We need 240 spring seats a year for a vehicle's sprung drive unit. Two compression springs stand between a moving plate below and a fixed plate above, 96 mm apart at rest. Each spring has 65 mm outside diameter, 8 mm wire and a fitted length of 88 mm. The same seat goes at both ends of each spring, held by one M8 screw that comes through the 20 mm plate on the spring's axis.

The lower plate may rise about 13 mm; the seats themselves must then stop it, with up to 3 kN per spring. As it rises, it also tilts by up to 2° and moves sideways by up to 13 mm, and the spring leans with it. The stop must neither slip past its partner nor touch the coils. Dust and some oil are present.

One turned piece can locate the spring, hold it and act as bump stop. The 96 mm between plates, less the 88 mm spring, leaves 4 mm for each flange, which is 65 mm across like the spring.

Above the flange, a spigot 48 mm across and 8 mm high fills the coil's 49 mm bore with 1 mm of play; its edge is chamfered to lead the coil on.

From there a 30 mm post rises to 41.5 mm overall. Two facing posts leave 96 − 83 = 13 mm of travel. After the 13 mm sideways shift their faces still overlap by 15 mm, allowing for the chamfers. The post starts with 9.5 mm of air to the coil all round, which the leaning spring needs.

As the lower plate tilts, its post meets the upper one on the rim of its face, 14 mm off its own axis. At 3 kN it then carries 4.6 MPa in compression and 15.9 MPa in bending, only 20.5 MPa in all, so free-cutting steel is strong enough and turns quickly from bar. The M8 thread is 18 mm deep from the flange's side.

The model, in FreeCAD:

```python
"""Spring seat."""

from math import radians, tan

import FreeCAD as App
import Part
from FreeCAD import Vector

PITCH = {3: 0.5, 4: 0.7, 5: 0.8, 6: 1, 8: 1.25, 10: 1.5, 12: 1.75}
SEAT = (65, 4, 30, 41.5)
DRIVE_SPRING = dict(wire=8, outer=65)  # wide, as the cradle also moves its foot sideways


def turned(profile):
    """Revolves a profile of (diameter, z); a third number chamfers that corner."""
    corners = [Vector(p[0] / 2, 0, p[1]) for p in profile]
    points = []
    for i, p in enumerate(profile):
        corner = corners[i]
        if len(p) > 2:
            for neighbour in (corners[i - 1], corners[(i + 1) % len(corners)]):
                points.append(corner + (neighbour - corner).normalize() * p[2])
        else:
            points.append(corner)
    face = Part.Face(Part.makePolygon(points + points[:1]))
    return face.revolve(Vector(0, 0, 0), Vector(0, 0, 1), 360)


def tapped(d, depth):
    """Blind tapped hole, going up from z = 0, drilled three pitches deeper."""
    core, floor = round(d - PITCH[d] + 0.01, 1), depth + 3 * PITCH[d]
    return turned([(0, 0), (d, 0), (d, depth), (core, depth), (core, floor), (0, floor + core / 2 / tan(radians(59)))])


(wide, low, post, high), spigot = SEAT, DRIVE_SPRING["outer"] - 2 * DRIVE_SPRING["wire"] - 1
part = turned([(0, 0), (wide, 0, 0.5), (wide, low, 0.5), (spigot, low), (spigot, low + 8, 1), (post, low + 8), (post, high, 1), (0, high)])
part = part.cut(tapped(8, 18))

result = part
Part.show(result)
```
